The cover closes a gripper's cylinder and stops its piston. Datum: centre of the housing's seat, Z outward.

- Bore 36 × 25 mm, corners R10.5
- The machine's mounting face lies at z 5.2 and must not be touched
- The housing's posts leave a gap 32.8 mm wide, wider over the bore's ends
- M3 threads at (±10.5, −14.7) and (±7, 15.1); screw heads Ø5.5 × 2
- Piston: stops at z −3.5; its centre, a cup of Ø21.5 with R0.5 round its foot, then reaches z 3.95; air must get behind it
- Air ducts Ø1.5 at (±13, 14) continue to M3 ports in the outer face
- Cables of two 4 mm switches come out at (±2.5, −15.9)
- 6.5 bar; piston pushes with up to 621 N
- Coolant mist
- 1,500 a year

At 5.1 mm thick the cover stays 0.1 mm below the mounting face. I mill it from 7075-T6 flat bar and hard anodise it.

A spigot 3 mm long, with 0.06 mm of play a side, centres it in the bore and carries an O-ring of 1 mm cord in a groove. Under the spigot, two pads 0.5 mm high stop the piston and leave gaps through which the air reaches its back.

The piston's centre needs a pocket of Ø21.9, which leaves only 1 mm of skin. As a clamped disc under 6.5 bar, that sees 0.75 × 0.65 × 10.95² / 1² = 58 MPa, and it bulges by some 0.02 mm, less than the 0.1 mm gap.

Four notches, 2.5 mm deep, sink the screw heads; 621 N is 155 N per screw. A notch 11 mm wide lets the switch cables out. Each M3 port has a recess for an O-ring where it crosses the seam.

The model, in build123d:

```python
"""Rear cover."""

from math import radians, tan
from build123d import *

WIDTH = 36
EDGE = 0.3
MOUTH = 0.2
PITCH = {2.5: 0.45, 3: 0.5, 4: 0.7, 5: 0.8}
DRILL_POINT = 140
COVER_T = 5.1
COVER_BAND = 32.6
COVER_LAND, COVER_FILLET = 2, 3.2  # round the ends of the bore
CABLE_NOTCH_W, CABLE_NOTCH_Y, CABLE_NOTCH_R = 11, -13.7, 3.2
SCREW_NOTCH_W, SCREW_NOTCH_DEPTH = 6.2, 2.5
COVER_HOLE_D = 3.2
COVER_SCREWS = [(-10.5, -14.7), (10.5, -14.7), (7, 15.1), (-7, 15.1)]
SPIGOT_L, SPIGOT_PLAY = 3, 0.06  # play a side as cut, of which hard anodising takes 0.025
STOP_L, STOP_W, STOP_H = 26, 18, 0.5  # two pads stop the piston close round its cup and let the air reach its back
CUP_ROOM_D, CUP_ROOM_CHAMFER, COVER_SKIN = 21.9, 0.4, 1  # the chamfer keeps the pads off the radius at the cup's foot
SEAL_GROOVE_DEPTH = 0.75
COVER_SEAL_Z, COVER_SEAL_W = -1.7, 1.4  # the groove in the spigot; its depth counts from the bore
PORT_SEAL_D = 4.5  # outside
BORE_L, BORE_W, BORE_R = 36, 25, 10.5
PLUG_THREAD = 3
PLUG_TAP = 4
BACK_DUCT = (13, 14)
COVER_PORTS = [(s * BACK_DUCT[0], BACK_DUCT[1]) for s in (1, -1)]  # hose-free ports b and a
UPWARD = (Align.CENTER, Align.CENTER, Align.MIN)
DOWNWARD = (Align.CENTER, Align.CENTER, Align.MAX)


def point_length(d):
    """The length of a drill's point."""
    return d / 2 / tan(radians(DRILL_POINT / 2))


def hole(*steps, mouth=0.0, point=False):
    """A stepped hole down from z = 0: (diameter, depth) from the mouth inward."""
    r = steps[0][0] / 2
    outline, z = [(0, 0), (r + mouth, 0)], -mouth
    for d, depth in steps:
        outline += [(d / 2, z), (d / 2, -depth)]
        z = -depth
    outline.append((0, z - point * point_length(steps[-1][0])))
    with BuildPart(mode=Mode.PRIVATE) as tool:
        with BuildSketch(Plane.XZ):
            Polygon(*dict.fromkeys(outline), align=None)
        revolve(axis=Axis.Z)
    return tool.part


def below(x, y, z=0):
    return Location((x, y, z), (180, 0, 0))


def oval(grow=0.0):
    """The bore's outline, grown all round."""
    with BuildSketch(mode=Mode.PRIVATE) as outline:
        RectangleRounded(BORE_L + 2 * grow, BORE_W + 2 * grow, BORE_R + grow)
    return outline.sketch


def cover_cross(grow, width):
    """A band from front to back, with two lobes over the ends of the bore."""
    with BuildSketch(mode=Mode.PRIVATE) as outline:
        Rectangle(COVER_BAND + 2 * grow, width)
        add(oval(COVER_LAND + grow))
        inner = [v for v in outline.vertices() if abs(v.Y) < BORE_W / 2 and abs(abs(v.X) - COVER_BAND / 2 - grow) < 0.01]
        fillet(inner, COVER_FILLET - grow)
    return outline.sketch


def cover_outline():
    with BuildSketch(mode=Mode.PRIVATE) as outline:
        add(cover_cross(0, WIDTH))
        with Locations((0, CABLE_NOTCH_Y - WIDTH / 4)):
            RectangleRounded(CABLE_NOTCH_W, WIDTH / 2, CABLE_NOTCH_R, mode=Mode.SUBTRACT)
        chamfer([v for v in outline.vertices() if abs(v.Y) > WIDTH / 2 - 0.01], EDGE)
    return outline.sketch


def seal_groove(depth):
    with BuildSketch(mode=Mode.PRIVATE) as outline:
        add(oval())
        add(oval(-depth), mode=Mode.SUBTRACT)
    return outline.sketch


with BuildPart() as cover:
    extrude(cover_outline(), COVER_T)
    sides = cover.edges().group_by(Axis.Z)[0].filter_by(lambda e: abs(e.center().X) > COVER_BAND / 2 - EDGE)
    chamfer(sides, MOUTH)  # lead-in between the housing's posts
    with BuildSketch(Plane.YZ):  # broken edges at the seam
        with Locations((-WIDTH / 2, 0), (WIDTH / 2, 0)):
            RegularPolygon(MOUTH, 4)
    extrude(amount=COVER_BAND / 2, both=True, mode=Mode.SUBTRACT)
    with BuildSketch(Plane.XY.offset(COVER_T)):
        for x, y in COVER_SCREWS:
            SlotCenterPoint((x, 2 * y), (x, y), SCREW_NOTCH_W)
    extrude(amount=-SCREW_NOTCH_DEPTH, mode=Mode.SUBTRACT)
    chamfer(cover.edges().group_by(Axis.Z)[-1], MOUTH)
    with BuildSketch(Plane.XZ.offset(WIDTH / 2)):
        with Locations(*[(x, COVER_T) for x, y in COVER_SCREWS if y < 0]):
            Rectangle(SCREW_NOTCH_W + 2 * EDGE, 2 * (SCREW_NOTCH_DEPTH + EDGE))
    extrude(amount=-EDGE, taper=45, mode=Mode.SUBTRACT)
    with Locations(*[(x, y, COVER_T) for x, y in COVER_SCREWS]):
        Hole(COVER_HOLE_D / 2)

    # Hose-free ports, M3, each with a recess for its O-ring
    with Locations(*[(x, y, COVER_T) for x, y in COVER_PORTS]):
        add(hole((PLUG_THREAD, PLUG_TAP), (PLUG_THREAD - PITCH[PLUG_THREAD], COVER_T), mouth=MOUTH / 2), mode=Mode.SUBTRACT)
    with Locations(*COVER_PORTS):
        Cylinder(PORT_SEAL_D / 2, SEAL_GROOVE_DEPTH, align=UPWARD, mode=Mode.SUBTRACT)

    # Spigot with its lead-in and seal groove, the piston's stop, and room for the piston's cup
    extrude(oval(-SPIGOT_PLAY), -SPIGOT_L)
    chamfer(cover.edges().group_by(Axis.Z)[0], MOUTH)
    extrude(Plane.XY.offset(COVER_SEAL_Z) * seal_groove(SEAL_GROOVE_DEPTH), COVER_SEAL_W / 2, both=True, mode=Mode.SUBTRACT)
    with Locations((0, 0, -SPIGOT_L)):
        Box(STOP_L, STOP_W, STOP_H, align=DOWNWARD)
    with Locations(below(0, 0, -SPIGOT_L - STOP_H)):
        add(hole((CUP_ROOM_D, STOP_H + SPIGOT_L + COVER_T - COVER_SKIN), mouth=CUP_ROOM_CHAMFER), mode=Mode.SUBTRACT)

result = cover.part
```
